- Links a toy boxer's forearm to one of two posts, and so decides which punch the arm throws. The child moves it from one post to the other.
- Both ends turn on round posts of 5.6 mm diameter. The working distance between their centres is 37.6 mm.
- Along each post there is 2.8 mm between its shoulder and the head of the pin that closes it.
- In the setting that pushes, the head of the elbow's pin stands beside the link, in its plane: 7.4 mm across, its centre 6.0 mm from the line between the posts and 10.5 mm along it from the forearm's post.
- Hard punch blocked at the glove: about 20 N of push in one setting, about 25 N of pull in the other.
- Swings with every punch, dry.
- Needed: 120,000 a year, for left and right arms.

A flat link with two eyes does the job, and being symmetrical it fits either arm and either way round. ABS runs well enough dry on posts at these loads.

The eyes are 5.8 mm inside, for 0.2 mm of play, and 8.4 mm outside. They are 2.4 mm thick, which leaves 0.4 mm between shoulder and pin head.

Between the eyes runs a bar of 2.6 × 2.2 mm with chamfered edges, widened to 3.8 mm near each end, where it clears the elbow pin's head by 0.4 mm. A pull of 25 N over its 5 mm² is 5 MPa. Push is the sharper test, since a slim bar buckles: even if it were as slim as its middle all along, it would hold about 26 N over 37.6 mm, against 20 N. The outside is drafted from the middle plane, and the bores are straight for only 1.8 mm between their lead-ins, so it drops out of a plain two-part mould.

The model, in CadQuery:

```python
"""Rod."""

import math
import cadquery as cq

DRAFT = 1
PLAY = 0.2  # on the diameter of a pivot, and beside it
LEAD = 0.3  # lead-in chamfer
SPIGOT = 5.6
SLOPE = math.tan(math.radians(DRAFT))


def pad(y0, y1, width, thickness, edge):
    """A drafted bar along y, widest at the parting plane, with chamfered rims."""
    return (
        cq.Workplane("YZ")
        .center((y0 + y1) / 2, 0)
        .rect(y1 - y0, width)
        .extrude(thickness / 2, taper=DRAFT)
        .faces(">X")
        .edges()
        .chamfer(edge)
        .mirror("YZ", union=True)
    )


def turned(y, *profile):
    """A revolve about the line along x at y; the profile lists (x, radius)."""
    points = [(profile[0][0], 0), *profile, (profile[-1][0], 0)]
    return (
        cq.Workplane("XY")
        .polyline(points)
        .close()
        .revolve(360, (0, 0), (1, 0))
        .translate((0, y, 0))
    )


def boss(y, d, width):
    """A drafted round boss, widest at the parting plane."""
    end = width / 2
    shoulder = end - LEAD
    r_shoulder = d / 2 - SLOPE * shoulder
    r_end = d / 2 - SLOPE * end - LEAD
    return turned(
        y,
        (-end, r_end),
        (-shoulder, r_shoulder),
        (0, d / 2),
        (shoulder, r_shoulder),
        (end, r_end),
    )


def hole(y, d, width):
    """A straight through hole with a lead-in at each mouth."""
    end = width / 2
    return turned(
        y,
        (-end, d / 2 + LEAD),
        (-end + LEAD, d / 2),
        (end - LEAD, d / 2),
        (end, d / 2 + LEAD),
    )


ROD = 37.6
ROD_WIDTH = 2.4

rod = pad(3, ROD - 3, 2.6, 2.2, edge=0.6)
for y in (0, ROD):
    rod = rod.union(boss(y, SPIGOT + 2.8, ROD_WIDTH))
for y in (3.4, ROD - 12.9):
    rod = rod.union(pad(y, y + 9.5, 3.8, 2.3, edge=0.6))
for y in (0, ROD):
    rod = rod.cut(hole(y, SPIGOT + PLAY, ROD_WIDTH))

result = rod
```
